Three of these bars make up the parallel arm of a small teaching robot: one driven upper bar and two idle lower ones. All three should be the same part, so 6,000 a year.

Measured from the mast pivot:

- at 0 mm, a 4 mm shaft on which the bar turns
- at 16 mm, on the upper bar, an M4 screw from the drive pulley
- at 80 and 96 mm, on the lower bars, M4 screws into a cross member
- at 160 mm, the wrist pivot, a 4 mm shaft or an M4 screw

All the axes are parallel. The upper bar passes on 1.2 N m with full load, and 4 N m if the arm stalls. At the bottom of its travel a lower bar comes close to an electrical plug, which leaves 5 mm below the bar's centre line. Keep the weight down, and let pupils reuse the bar on our 16 mm grid.

Every pivot and screw falls on a multiple of 16 mm, so a row of eleven 4.1 mm holes covers all three uses and makes the bar a general building piece. It is 168 mm long, 4 mm past each end hole.

The section is 8 mm square, which stays within the 5 mm below the centre line. A slot along one face lightens it, and ridges in the slot form a straight M4 thread for other builds. The floor left under the slot is 1.8 mm thick. It joins the two side walls where a screw clamps across them.

The worst section is the hole at 16 mm, with about 38 mm³ of section modulus left. In a stall it sees 4 × 144/160 = 3.6 N m, or 95 MPa, which 6063-T6 carries.

Extrusion gives the section and its thread in one pass. The bar is then sawn, its ends are milled, and the holes are drilled and chamfered on both sides. Anodising follows. It runs directly on the shaft, without bushes, as the motion is slow and occasional.

CAD program (CadQuery, mm):

```python
"""Link. The origin is at the middle of the bar, so the mast pivot is the hole at x = -80; the slot opens toward +z, which is underneath on the arm."""

import cadquery as cq

PITCH = 16
HOLE = 4.1
HOLE_SINK = 4.8
M4_CORE = 3.3
M4_PITCH = 0.7
BEAM_T = 8
EDGE_R = 0.5
SLOT_ROOT = 4.1  # the ridges of the slot are a straight M4 thread
LINK_FLOOR = 1.8  # a screw's head bears on it beside the slot
LINK_L, LINK_SPAN = 168, 160


def slot_outline(floor):
    """The threaded slot, open toward the sketch's +y, which is the bar's +z; its flanks are half a pitch apart."""
    turns = int((BEAM_T - floor) / M4_PITCH) - 1

    def flank(side, drop):
        ridges = [(side * (M4_CORE if k % 2 else SLOT_ROOT) / 2, BEAM_T / 2 - drop - k * M4_PITCH / 2) for k in range(2 * turns + 1)]
        return [(side * SLOT_ROOT / 2, BEAM_T), *ridges, (side * SLOT_ROOT / 2, floor - BEAM_T / 2)]
    return flank(-1, M4_PITCH / 2) + flank(1, M4_PITCH)[::-1]


slot = cq.Workplane("YZ").polyline(slot_outline(LINK_FLOOR)).close().extrude(LINK_L / 2, both=True)

part = cq.Workplane("XY").box(LINK_L, BEAM_T, BEAM_T).edges("|X").fillet(EDGE_R).cut(slot)
for side in ("<Y", ">Y"):
    part = (
        part.faces(side)
        .workplane(origin=(0, 0, 0))
        .rarray(PITCH, 1, LINK_SPAN // PITCH + 1, 1)
        .cskHole(HOLE, HOLE_SINK, 90)
    )

result = part
```
